- Seats a size 35 profile rail on a runway beam.
- Datum: the beam's outer side and its top face. The beam is a steel hollow section with 10 mm walls and corners rounded to 15 mm outside, 100 mm wide and 6,700 mm long.
- Rail: 34 mm wide, centred 50 mm inward, M8 x 30 screws at 80 mm pitch with 13 mm left for the thread. It comes in two lengths of 3,360 mm and must lie straight across their joint.
- Below the datum, on one beam, a toothed rack reaches 42 mm outward and needs shelter from chips.
- A guide block presses with up to about 10 kN or lifts with up to about 7 kN.
- The frame is welded before its seats can be machined.
- Three in line on each of two beams; 60 a year.

A 10 mm tube wall is neither flat nor thick enough to seat a precision rail, so a 140 x 25 mm flat bar is welded on top. Three bars of 2,240 mm make 6,720 mm, and their joints fall well away from the rail's joint in the middle.

The bar stands 45 mm out over the beam's side, 3 mm past the rack, and so roofs it. On the inner side it stops 5 mm short of the beam's side, over the round corner. The gap under its edge is 3.8 mm there and closes 10 mm further in, so the weld must fill this flared gap; there is no flat ledge for a plain fillet.

The groove is milled and the holes are tapped only in the finished frame, since welding would pull them out of line. The groove is 3 mm deep and 36 mm wide. The rail is pushed against its outer shoulder, with 2 mm free on the other side. Under it remain 22 mm of steel for the 13 mm of M8 thread.

The part in build123d (millimetres):

```python
"""Rail bar. y = 0 is the rail's middle, 50 inside the beam's outer side, with -y outward; z = 0 is the beam's top face."""

from build123d import *

POST_TUBE = (200, 100, 10, 15)
POST_W, POST_D = POST_TUBE[:2]
RAIL = {35: (34, 29, 25, 80, 8, 12), 30: (28, 26, 20.5, 80, 8, 12),
        25: (23, 22, 16.6, 60, 6, 9), 20: (20, 17.5, 14.6, 60, 5, 8.5)}
GROOVE_PLAY = 2
WAY_L = 6720
RAIL_Y = POST_D / 2
BAR_W, BAR_T, BAR_OVERHANG, BAR_GROOVE = 140, 25, 45, 3
BAR_L = WAY_L / 3
HANGING = (Align.CENTER, Align.CENTER, Align.MAX)
CUT = Mode.SUBTRACT


def above(points, z=0, frame=Location()):
    """Places on a face that looks up."""
    return [frame * Pos(x, y, z) for x, y in points]


def row(length, pitch):
    """Points at a pitch along x, centred on a length."""
    count = int((length - pitch / 4) // pitch) + 1
    return [((i - (count - 1) / 2) * pitch, 0) for i in range(count)]


def rail_holes(size, length):
    return row(length, RAIL[size][3])


def block(xs, ys, zs, mode=Mode.ADD):
    """A box between its faces."""
    with Locations((sum(xs) / 2, sum(ys) / 2, sum(zs) / 2)):
        Box(abs(xs[1] - xs[0]), abs(ys[1] - ys[0]), abs(zs[1] - zs[0]), mode=mode)


def about(size, middle=0):
    return middle - size / 2, middle + size / 2


def drilled(places, d, depth):
    with Locations(*places):
        Cylinder(d / 2, depth, align=HANGING, mode=CUT)


edge = -RAIL_Y - BAR_OVERHANG
with BuildPart() as bar:
    block(about(BAR_L), (edge, edge + BAR_W), (0, BAR_T))
    # The rail is screwed against the groove's outer shoulder.
    block(about(BAR_L), (-RAIL[35][0] / 2, RAIL[35][0] / 2 + GROOVE_PLAY), (BAR_T - BAR_GROOVE, BAR_T), CUT)
    drilled(above(rail_holes(35, BAR_L), BAR_T), 8, BAR_T)

result = bar.part
```
